A slide stainer's arm is a bar that stands out forward from a ball guide running left to right, and one part must join the two and keep them square. Measured from the centre of the guide block's top, the block is 61 x 34 mm with M4 threads 13 mm to each side in both directions and a ground datum face 17 mm to the rear; the bar, 15.9 mm wide, lies 9.53 mm up with its centreline 32 mm to the left and its rear end 61 mm back; a motor stand sits on top with screws 12 mm to the right, 31 and 51 mm back; and a bracket meets the rear at 61 mm with screws 14 mm left and 2 mm right, 4.8 mm up. The hook puts 20 N on the bar 463 mm in front of the block's centre, it should land within 1 mm sideways, and 200 are needed a year.

Squareness decides this part. An error of 0.05 mm across a pair of pins 34 mm apart moves the hook by 0.05 x 463 / 34 = 0.7 mm, so the pin holes are machined in one milled block of 6061, anodised afterwards.

Four 5.98 mm holes take 6 mm press-fit dowels. Two stand down against the guide block's datum face, 34 mm apart, and two stand up against the bar's side, 64 mm apart. The screws then only clamp.

The plate is 74 x 90.5 mm and 9.53 mm thick, which puts the bar at its height. That thickness also leaves 2.8 mm of metal on each side of the M4 threads in the rear edge.

Two M5 screws hold the bar from below, 77 mm apart. The load tips it over the plate's front edge, 433 mm from the hook, and the rear screw sits 82.5 mm behind that edge: 20 x 433 / 82.5 = 105 N, which is little for an M5.

CAD program (build123d, mm):

```python
"""Sled, drawn where it sits in the stainer: x right, y back and z up from the machine's front left corner on the bench.
The centre of the guide block's top is at (772, 545, 270.47)."""

from math import cos, radians, sin
from build123d import *

W, D, H = 1200, 620, 600
T = 1.52
LIGHT = 0.91
STOUT = 1.9
HEAVY = 3.04
BASE = 60
CREASE = 255
LEAN = 12
LEFT, RIGHT, BACK = 55, 898, 510  # chamber faces
MID, DECK, REAR = (LEFT + RIGHT) / 2, BASE + LIGHT, D - T
RIBS = (127, 330, 620, 834, 1135)
SIDE_SCREWS = [(351, 443), (98, 413), (25, 306), (127, 133), (274, 133), (476, 133)]
CONSOLE_X = 1049
STRIP_UP = 58
WINDOW_LOW = 281
WINDOW_END = 395
BEAD_W, BEAD_HOLES = 18, [(175 * k, 0) for k in range(-2, 3)]  # strips that clamp the pane's front and rear edges
HOOD_AXIS = (440, H + 2.5)
DOOR_AXIS = (2.5, BASE + 2.5)
FILTER_X = 522
FILTER_Z = 494.5
BOX_BACK = 590
FANS = (420, 624)
FILTER_EARS = 249
GASKET_GAP = 2
SPACER, LEDGE_LOW, LEDGE_TOP = 19, 483, 543
CORNER_TAB = (119, 329)
LEDGE_W = SPACER + T
PITCH_X, PITCH_Y = 98, 120
COLS, ROWS = [150 + PITCH_X * i for i in range(7)], [84 + PITCH_Y * j for j in range(4)]
SHELF = 113
PEG_OFF = 40
PEG_Z = 98.5
DRAWERS = (COLS[1], COLS[5])
RUNNER_OFF = 162
RUNNER_Y = 25
RUNNER_L = 250
BED = 22
MAIN_TOP = 103
MAIN_H = 19.05
FEED = (591, MAIN_TOP - MAIN_H / 2)
HEATER = (199, 102)
WATER = (775, FEED[1])
AX = COLS[5]
AY = ROWS[0]
X_RANGE, Y_RANGE, Z_RANGE = (-492, 110), (-2, 362), (-108, 17)
SPINE, BEAM_LOW, BEAM_W, BEAM_H, Y_RAIL_Z = AX + 76, 280, 15.875, 25.4, 294.5
SPINE_IN, BEAM_TOP = SPINE + HEAVY, BEAM_LOW + BEAM_H
BEAM_X = SPINE_IN + 13
SLED_T, SLED_X, SLED_BACK, TUBE, X_RAIL_Y = 9.53, AX + 132, 606, 50.8, 545
TUBE_TOP = BEAM_LOW - SLED_T - 28
PULLEY_R = 6.37
BELT_T = 1.38
BELT_UP = 17.5
IDLER_UP = 11.15
JAW = 12.7
BELT_OFF = JAW + BELT_T / 2 + PULLEY_R
XB_Y, XB_Z, X_IDLER, X_MOTOR = SLED_BACK - BELT_OFF, TUBE_TOP + BELT_UP, 200, 985
YB_X, YB_Z, Y_IDLER, Y_MOTOR = SPINE_IN + BELT_OFF, BEAM_TOP + IDLER_UP, 66, 586
COLUMN_TOP = 512
SCREW_X = AX + 97
Z_BLOCK = 421
NUT_Z = 445
HOOK_HALF = 11
FOOT_Z = 274.5
MOTOR_Z, PILLAR, SENSE = COLUMN_TOP - T - 34, 35, 1  # SENSE: gap from a home sensor to its flag
DOWEL_D = 6
DOWEL_L = 14
DOWEL_HOLE = 5.98
CHAIN_GAP = 0.5
Y_CHAIN_X = BEAM_X + BEAM_W + CHAIN_GAP + 5
GUIDES = {"X": (15, 15, 34, 61, 28, 4.3, 26, 26), "Y": (12, 8, 27, 45, 13, 3, 20, 20), "Z": (9, 6.5, 20, 29, 10, 2, 10, 15)}
BUFFERS = {"X": (12, 5.2, 4), "Y": (8, 3.2, 3), "Z": (8, 3.2, 3)}  # diameter, bore, height
BOARD_Y, BOARD_Z, BOARD_L, BOARD_H, STANDOFF = 300, 370, 170, 110, 8
PSU_X = 1060
PSU_Y = 300
PSU_SPACER = 12
PSU_T = 3.42
INLET = (1110, 105)
LAN = (1050, 105)
EARTH = (1155, 105)
PSU_Z = BASE + PSU_SPACER + PSU_T
LANE = 590
CHAIN_Z = 193.5
X, Y, Z = Vector(1, 0, 0), Vector(0, 1, 0), Vector(0, 0, 1)
CUT = Mode.SUBTRACT
SLOPE = Plane((0, 0, CREASE), X, (0, -cos(radians(LEAN)), sin(radians(LEAN))))
SIDES = ((LEFT, X), (RIGHT, -X))


def aim(at, way, across=None):
    return Location(Plane(at, x_dir=across, z_dir=way))


def grid(xs, ys, zs):
    many = lambda v: v if isinstance(v, (list, tuple)) else [v]
    return [Vector(x, y, z) for x in many(xs) for y in many(ys) for z in many(zs)]


def both(middle, half):
    return middle - half, middle + half


STANDS = [Pos(x - 19, BACK + T, BASE) for x in (RIBS[0], RIBS[3])]
BEDS = [Pos(x, RUNNER_Y, DECK) for c in DRAWERS for x in both(c, RUNNER_OFF)]
RUNNERS = [Pos(0, 0, BED) * p for p in BEDS]
CARRIERS = [Pos(MID, y, SHELF) for y in ROWS[1:3]]
BEADS = [SLOPE.location * Pos(MID, (WINDOW_LOW - BEAD_W / 2 - CREASE) / cos(radians(LEAN))) * Rot(180, 0, 0), Pos(MID, WINDOW_END + BEAD_W / 2, H) * Rot(180, 0, 0)]
DOWELS = grid(BEAM_X + BEAM_W + DOWEL_D / 2, (522, 586), BEAM_LOW - SLED_T) + grid(both(SLED_X, 17), X_RAIL_Y + (GUIDES["X"][2] + DOWEL_D) / 2, BEAM_LOW - DOWEL_L)
LEDGES = [aim((x, 304, (LEDGE_LOW + LEDGE_TOP) / 2), Z, way) for x, way in SIDES]
CATCHES = [aim((x, 16 + T, 216), Z * way.X, way) for x, way in SIDES]
HINGES = [Pos(x, *DOOR_AXIS) for x in (270, 760)] + [Pos(x, *HOOD_AXIS) for x in both(MID, 346)]
LEAVES = HINGES[:2] + [p * Rot(180, 0, 0) for p in HINGES[2:]]
MOTORS = [aim((X_MOTOR, XB_Y, TUBE_TOP), Z, -Y), aim((YB_X, Y_MOTOR, YB_Z + BELT_UP), -Z, X)]
IDLERS = [Pos(X_IDLER, XB_Y, XB_Z - IDLER_UP), Pos(YB_X, Y_IDLER, BEAM_TOP)]
JAWS = [aim((SLED_X, SLED_BACK, XB_Z), -Y, X), aim((SPINE_IN, AY + 10, YB_Z), X, Y)]
PILLARS = [aim((SPINE_IN, AY + 21, z), X) for z in (345, 400)]
SENSORS = [aim((SLED_X + X_RANGE[1] + 9, X_RAIL_Y + TUBE / 2, CHAIN_Z + SENSE + 4), Y, X),
           aim((BEAM_X + BEAM_W, AY + Y_RANGE[1] + 18, FOOT_Z + HEAVY + SENSE + 4), X, Y),
           aim((SCREW_X - 1, AY + HOOK_HALF + HEAVY + SENSE + 4, MOTOR_Z - HEAVY), -Z, -X)]
EARTHS = {"Service plate-1": (aim((EARTH[0], REAR, EARTH[1]), -Y), T), "Plinth-1": (aim((1085, 470, BASE - STOUT), Z), STOUT),
          "Right frame-1": (aim((W - T, 200, 105), -X), T)}  # studs, and the sheet that each is pressed into
FAN_PLACES = [aim((x, BOX_BACK, FILTER_Z), Y, X) for x in FANS]
BOARD = aim((RIGHT + T + STANDOFF - T, BOARD_Y, BOARD_Z), X, Y)
BOARD_HOLES = [(x, y) for x in (0, *both(0, BOARD_L / 2 - 5)) for y in both(0, BOARD_H / 2 - 5)]
LIGHT_BOARD = SLOPE.location * Pos(CONSOLE_X, STRIP_UP, -STANDOFF - 1.6)
LIGHT_HOLES = [(x, 24) for x in (-105, 0, 105)]
RAILS = {"X": aim((SLED_X, X_RAIL_Y, TUBE_TOP), Z, X), "Y": aim((BEAM_X, AY, Y_RAIL_Z), -X, Y), "Z": aim((SPINE, AY, Z_BLOCK), -X, Z)}
RAIL_ENDS = {k: (r[0] - (GUIDES[k][3] + BUFFERS[k][0]) / 2, r[1] + (GUIDES[k][3] + BUFFERS[k][0]) / 2) for k, r in zip("XYZ", (X_RANGE, Y_RANGE, Z_RANGE))}


def on(places, *points):
    return [(p * Pos(*point)).position for p in places for point in points]


def rail_screws(k, first, pitch, count, seat):
    """Rails come with holes every 60 (HGH15), 25 (MGN12) or 20 mm (MGN9), and are cut so that the end stops stand clear of these."""
    return on([RAILS[k]], *[(first + pitch * i, 0, seat) for i in range(count)])


def stop_screws(k):
    return on([RAILS[k]], *[(s, 0, GUIDES[k][1] + BUFFERS[k][2]) for s in RAIL_ENDS[k]])


def block_screws(k, plate):
    top, _, along, across = GUIDES[k][4:]
    return on([RAILS[k]], *[(x, y, top + plate) for x in both(0, along / 2) for y in both(0, across / 2)])


SCREWS = {
    "beds": ("B4x8", Z, on(RUNNERS, (0, 14, 1.2), (0, RUNNER_L - 20, 1.2)), ["Runner"], "Runner bed"),
    "wall feet": ("B4x8", Z, grid((LEFT - 12, RIGHT + 12), (70, 270, 470), BASE + T) + grid((300, 500, 700), BACK + 12, BASE + T),
                  ["Left wall", "Right wall", "Back wall"], "Plinth"),
    "left corner": ("B3x6", -Y, grid(LEFT + 33, BACK, (150, 350, 420, 525)) + grid(CORNER_TAB[0], BACK, CORNER_TAB[1]), ["Back wall"], "Left wall"),
    "right corner": ("B3x6", -Y, grid(RIGHT - 12, BACK, (130, 250, 390, 570)), ["Back wall"], "Right wall"),
    "left pegs": ("C4x8", X, on(CARRIERS, *grid(LEFT + T - MID, both(0, PEG_OFF), PEG_Z - SHELF)), ["Deck end"], "Left wall"),  # the carriers hang on these heads
    "right pegs": ("C4x8", -X, on(CARRIERS, *grid(RIGHT - T - MID, both(0, PEG_OFF), PEG_Z - SHELF)), ["Deck end"], "Right wall"),
    "left ledge": ("B3x25", X, on(LEDGES[:1], *grid(LEDGE_W, (-185, 185), (-12, 12))), ["Ledge", "Spacer"], "Left wall"),
    "right ledge": ("B3x25", -X, on(LEDGES[1:], *grid(LEDGE_W, (-185, 185), (-12, 12))), ["Ledge", "Spacer"], "Right wall"),
    "hatch": ("B3x6", X, grid(LEFT + T, (110, 480), (240, 339)), ["Hatch"], "Left wall"),
    "left catch": ("B3x16", X, on(CATCHES[:1], (12, 14, 0), (12, 32, 0)), ["Catch"], "Left wall"),
    "right catch": ("B3x16", -X, on(CATCHES[1:], (12, 14, 0), (12, 32, 0)), ["Catch"], "Right wall"),
    "heater": ("B3x6", Y, grid(both(HEATER[0], 36), BACK + T + 2, HEATER[1]), ["Heater"], "Back wall"),
    "fans": ("B3x30", Y, on(FAN_PLACES, *grid(both(0, 35.75), both(0, 35.75), 25)), ["Fan"], "Filter box"),
    "filter box": ("B3x6", -Y, grid(both(FILTER_X, 296), BACK, 522) + grid(both(FILTER_X, 171), BACK, 417), ["Back wall"], "Box flange"),
    "filter": ("K4x8", -Y, grid(both(FILTER_X, FILTER_EARS), BACK - GASKET_GAP - 2, FILTER_Z), ["Filter"], "Back wall"),
    "stand feet": ("B4x12", Z, on(STANDS, (19, 20, HEAVY), (19, 48, HEAVY)), ["Stand", "Plinth"], "Plinth rib"),
    "stand fronts": ("B3x6", Y, on(STANDS, (19, HEAVY, 35), (19, HEAVY, 95)), ["Stand"], "Back wall"),
    "stand tops": ("B4x8", -Z, on(STANDS, *grid(19, (21, 46), TUBE_TOP - TUBE - BASE - HEAVY)), ["Stand"], "X beam"),
    "X rail": ("C4x16", Z, rail_screws("X", -490, 60, 11, 9.7), ["X rail"], "X beam"),
    "X buffers": ("C5x25", Z, stop_screws("X"), ["X rail", "X buffer"], "X beam"),
    "motor plate": ("B4x8", Z, grid((935, 951), both(X_RAIL_Y, 14), TUBE_TOP + HEAVY), ["Motor plate"], "X beam"),
    "idler plate": ("B4x12", Z, grid(X_IDLER, both(X_RAIL_Y, 14), XB_Z - IDLER_UP), ["Idler plate"], "X beam"),
    "X motor": ("B3x6", Z, on(MOTORS[:1], *grid(both(0, 15.5), both(0, 15.5), HEAVY)), ["Motor plate"], "Motor"),
    "X idler": ("B4x25", Z, on(IDLERS[:1], (0, 0, IDLER_UP + 4.35)), ["Idler hub"], "Idler plate"),
    "X sensor": ("B3x12", Y, on(SENSORS[:1], (6, 0, 8)), ["Home sensor"], "X beam"),
    "sled": ("C4x14", Z, block_screws("X", SLED_T), ["Sled"], "X block"),
    "beam": ("C5x20", -Z, grid(BEAM_X + BEAM_W / 2, (521, 598), BEAM_LOW - SLED_T), ["Sled"], "Y beam"),
    "motor stand": ("B4x12", Z, grid(SLED_X + 12, (576, 596), BEAM_LOW + HEAVY), ["Motor stand"], "Sled"),
    "chain bracket": ("B4x12", Y, grid(both(SLED_X - 6, 8), SLED_BACK + HEAVY, BEAM_LOW - SLED_T / 2), ["Chain bracket"], "Sled"),
    "X chain fixed": ("B3x6", Z, grid(558, LANE, BASE + 2), ["X chain"], "Plinth"),
    "X chain moving": ("B3x6", Z, grid(SLED_X - 10, LANE, CHAIN_Z + 2), ["X chain"], "Chain bracket"),
    "Y chain fixed": ("B3x6", X, grid(BEAM_X + BEAM_W + CHAIN_GAP + 1.2, AY + 190, FOOT_Z + 17), ["Y chain"], "Y beam"),
    "Y chain moving": ("B3x4", -Z, grid(Y_CHAIN_X, AY + 6, FOOT_Z - 1.2), ["Y chain"], "Spine"),
    "X clamp": ("B3x20", Y, on(JAWS[:1], (0, -5, -HEAVY), (0, 5, -HEAVY)), ["Chain bracket", "Belt jaw"], "Belt cap"),
    "Y motor": ("B3x6", -Z, on(MOTORS[1:], *grid(both(0, 15.5), both(0, 15.5), HEAVY)), ["Motor stand"], "Motor"),
    "Y rail": ("C3x10", -X, rail_screws("Y", 30, 75, 5, 3.5), ["Y rail"], "Y beam"),
    "Y buffers": ("B3x16", -X, stop_screws("Y"), ["Y rail", "Buffer"], "Y beam"),
    "Y idler": ("B4x25", Z, on(IDLERS[1:], (0, 0, IDLER_UP + 4.35)), ["Idler hub"], "Y beam"),
    "Y sensor": ("B3x12", X, on(SENSORS[1:2], (6, 0, 8)), ["Home sensor"], "Y beam"),
    "beam cover": ("B3x25", -Z, grid(BEAM_X + 10, (55, 497), BEAM_LOW - SPACER - T), ["Beam cover", "Spacer"], "Y beam"),
    "spine": ("B3x6", -X, block_screws("Y", HEAVY), ["Spine"], "Y block"),
    "Y clamp": ("B3x20", -X, on(JAWS[1:], (0, -5, -HEAVY), (0, 5, -HEAVY)), ["Spine", "Belt jaw"], "Belt cap"),
    "Z rail": ("C3x6", -X, rail_screws("Z", -95.5, 60, 3, 3), ["Z rail"], "Spine"),
    "Z buffers": ("B3x12", -X, stop_screws("Z"), ["Z rail", "Buffer"], "Spine"),
    "Z motor": ("C2.5x6", -Z, grid(both(SCREW_X, 11.5), both(AY, 11.5), MOTOR_Z - HEAVY), ["Spine"], "Z motor"),
    "Z sensor": ("B3x12", -Z, on(SENSORS[2:], (6, 0, 8)), ["Home sensor"], "Spine"),
    "Z carriage": ("B3x10", -X, block_screws("Z", 7.5), ["Z carriage"], "Z block"),
    "front finger": ("B3x10", -Y, grid(SPINE - 13.75, AY - HOOK_HALF - HEAVY, both(Z_BLOCK, 12)), ["Hook"], "Z carriage"),
    "rear finger": ("B3x10", Y, grid(SPINE - 13.75, AY + HOOK_HALF + HEAVY, both(Z_BLOCK, 12)), ["Hook"], "Z carriage"),
    "front nut": ("B3x10", -Y, grid(both(SCREW_X, 6.5), AY - HOOK_HALF - HEAVY, NUT_Z - 1), ["Hook"], "Nut block"),
    "rear nut": ("B3x10", Y, grid(both(SCREW_X, 6.5), AY + HOOK_HALF + HEAVY, NUT_Z - 1), ["Hook"], "Nut block"),
    "lead nut": ("B3x10", Z, grid(SCREW_X, both(AY, 7), NUT_Z + 9), ["Lead nut"], "Nut block"),
    "column cover": ("B3x6", X, on(PILLARS, (0, 0, PILLAR + T)), ["Column cover"], "Pillar"),
    "drawer 1": ("B3x6", Z, on(RUNNERS[:2], (0, 35, 9.5 + T), (0, 100, 9.5 + T)), ["Drawer"], "Runner slide"),
    "drawer 2": ("B3x6", Z, on(RUNNERS[2:], (0, 35, 9.5 + T), (0, 100, 9.5 + T)), ["Drawer"], "Runner slide"),
    "valve": ("B4x8", Y, grid(both(WATER[0], 24), REAR, WATER[1]), ["Valve plate"], "Valve"),
    "valve plate": ("B4x8", Z, grid(both(WATER[0], 23), REAR - 12, BASE + T), ["Valve plate"], "Plinth"),
    "inlet": ("B3x6", Y, grid(both(INLET[0], 20), REAR + 3, INLET[1]), ["Inlet"], "Service plate"),
    "lan": ("B3x6", Y, grid(both(LAN[0], 14), REAR, LAN[1]), ["Service plate"], "LAN socket"),
    "service plate": ("B4x8", Z, grid((1080, 1178), REAR - 12, BASE + T), ["Service plate"], "Plinth"),
    "supply": ("B4x6", -Z, grid(both(PSU_X, 25), both(PSU_Y, 75), PSU_Z - PSU_T), ["Supply plate"], "Supply"),  # it allows 3 of depth
    "supply plate": ("B4x20", Z, grid(PSU_X, PSU_Y - 117, PSU_Z) + grid(both(PSU_X, 40), PSU_Y + 117, PSU_Z), ["Supply plate"], "Plinth"),
    "board": ("B3x6", X, on([BOARD], *[(x, y, 1.6) for x, y in BOARD_HOLES]), ["Control board"], "Standoff"),
    "light": ("B3x6", -SLOPE.z_dir, on([LIGHT_BOARD], *LIGHT_HOLES), ["Light board"], "Standoff"),
    "top left": ("B3x6", -X, grid(LEFT - T, (460, 492), H - 12), ["Left wall"], "Top cover"),
    "top right": ("B3x6", X, grid(RIGHT + T, (460, 492), H - 12), ["Right wall"], "Top cover"),
    "top": ("B3x6", Z, grid((200, MID, 753), BACK + 12, H), ["Top cover"], "Back wall"),
    "cheek top": ("B3x6", Z, grid(LEFT - 8, (250, 480), H), ["Cheek"], "Left wall"),
    "console top": ("B3x6", Z, grid(RIGHT + 8, (250, 480), H), ["Console"], "Right wall"),
    "cheek foot": ("B3x6", -Z, grid(25, (80, 310, 540), BASE - STOUT), ["Plinth"], "Left frame"),
    "frame foot": ("B3x6", -Z, grid(W - 25, (80, 310, 540), BASE - STOUT), ["Plinth"], "Right frame"),
    "console foot": ("B3x6", -Z, grid((995, 1090), 12, BASE - STOUT), ["Plinth"], "Console"),
    "left panel": ("B3x6", -X, [Vector(0, *p) for p in SIDE_SCREWS], ["Side panel"], "Left frame"),
    "right panel": ("B3x6", X, [Vector(W, *p) for p in SIDE_SCREWS], ["Side panel"], "Right frame"),
    "rear left": ("B3x6", -X, grid(0, D - 16, (133, 417, 548)), ["Rear cover"], "Left frame"),
    "rear right": ("B3x6", X, grid(W, D - 16, (133, 417, 548)), ["Rear cover"], "Right frame"),
    "rear top": ("B3x6", Y, grid((200, MID, 753), D, H - 12), ["Rear cover"], "Top cover"),
    "door leaves": ("B3x6", -Z, on(LEAVES[:2], (-6, 9.5, 1), (6, 9.5, 1)), ["Hinge leaf"], "Door"),
    "door hinges": ("B3x6", Z, on(HINGES[:2], (-22, 9.5, -1), (22, 9.5, -1)), ["Hinge"], "Plinth"),
    "hood leaves": ("B3x6", Z, on(LEAVES[2:], (-6, 9.5, 1), (6, 9.5, 1)), ["Hinge leaf"], "Hood frame"),
    "hood hinges": ("B3x6", Z, on(HINGES[2:], (-22, 9.5, -1), (22, 9.5, -1)), ["Hinge"], "Top cover"),
    "pane": ("B3x12", Z, on(BEADS[1:], *BEAD_HOLES), ["Hood frame"], "Pane nut"),
}
CLEARANCE, PITCH = {2.5: 2.9, 3: 3.4, 4: 4.5, 5: 5.5}, {2.5: 0.45, 3: 0.5, 4: 0.7, 5: 0.8}
CLINCH = {3: (4.2, 6.3, 1.5), 4: (5.4, 7.9, 2)}  # shank, body, height
THIN = {"Plinth": STOUT, "Plinth rib": STOUT} | dict.fromkeys(("Left wall", "Right wall", "Back wall", "Runner bed", "Filter box", "Box flange", "Service plate", "Top cover",
                                                              "Left frame", "Right frame", "Console", "Door", "Hood frame"), T)


def size_of(screw):
    return [float(v) for v in screw[1:].split("x")]


def screw_holes(name, place=Location()):
    """Clearance holes, threads and clinch holes of the screws that meet this piece, and the hole for its earth stud."""
    cutters = [stud * Solid.make_cylinder(1.99, t) for copy, (stud, t) in EARTHS.items() if copy == name + "-1"]
    for screw, way, seats, passes, holder in SCREWS.values():
        d, length = size_of(screw)
        if name in passes:
            cutters += [aim(s, -way) * Solid.make_cylinder(CLEARANCE[d] / 2, length) for s in seats]
        if name == holder:
            cutters += [aim(s, -way) * Solid.make_cylinder((CLINCH[d][0] if name in THIN else d) / 2, length + 2.5 * PITCH[d]) for s in seats]
    add([place.inverse() * c for c in cutters], mode=CUT)


def block(xs, ys, zs, mode=Mode.ADD):
    add(Pos(xs[0], ys[0], zs[0]) * Solid.make_box(xs[1] - xs[0], ys[1] - ys[0], zs[1] - zs[0]), mode=mode)


def rod(at, way, d, length, mode=Mode.ADD):
    add(aim(at, way) * Solid.make_cylinder(d / 2, length), mode=mode)


with BuildPart() as p:
    block((BEAM_X - 2, SLED_X + 32), (515.5, SLED_BACK), (BEAM_LOW - SLED_T, BEAM_LOW))
    for at in DOWELS:
        rod(at, Z, DOWEL_HOLE, DOWEL_L, CUT)
    screw_holes("Sled")

result = p.part
```
